A contact spring of 2.5 mm wire, 23 mm outside and 18 mm inside, presses with up to 105 N between two steel plates that tilt against each other. At each end we need a seat that centres the spring and loads its end coil all round, although the spring leans up to 12° from square to the plate. Each seat goes into a reamed 6 mm hole, in a plate 3 mm thick at one end and 4 mm at the other; behind the thinner plate there is 3 mm of free depth. Four seats per contactor make 6,000 a year, and they get no oil.

On a flat seat a leaning spring would bear on one side of its end coil. A ball lets the coil settle square to the spring's own axis, so I turn the seat as part of a sphere of 11 mm radius. Free-cutting steel bar suits 6,000 small turned parts a year, and they are zinc-plated.

The sphere's centre lies 2 mm below the plate's surface. The 18 mm bore of the spring then rests about 4.3 mm above the plate, with room below it to lean. The top is cut flat at a height of 6.5 mm, where the sphere is only 14 mm across; the coil does not reach that far in at 12° of lean.

The shank is 6.06 mm in diameter, a press fit of 0.06 mm, with a 0.5 mm chamfer to lead it in. At 5 mm long it passes right through either plate and still ends 1 mm short of what lies behind the thinner one.

The part in FreeCAD (millimetres):

```python
"""Spring seat. The contact spring's end coil bears all round on this dome, however it leans."""

import FreeCAD as App
import Part
from FreeCAD import Vector

SEAT_HOLE = 6
SEAT_R, SEAT_SUNK, SEAT_H, SEAT_LEAD, SEAT_SHANK = 11, 2, 6.5, 0.5, (SEAT_HOLE + 0.06, 5)  # dome and press fit

dome = Part.makeSphere(SEAT_R, Vector(0, 0, -SEAT_SUNK)).common(Part.makeCylinder(SEAT_R + 1, SEAT_H))

shank = Part.makeCylinder(SEAT_SHANK[0] / 2, SEAT_SHANK[1], Vector(0, 0, -SEAT_SHANK[1]))
shank = shank.makeChamfer(SEAT_LEAD, [e for e in shank.Edges if e.CenterOfMass.z < -SEAT_SHANK[1] + 0.01])

result = dome.fuse(shank).removeSplitter()
Part.show(result)
```
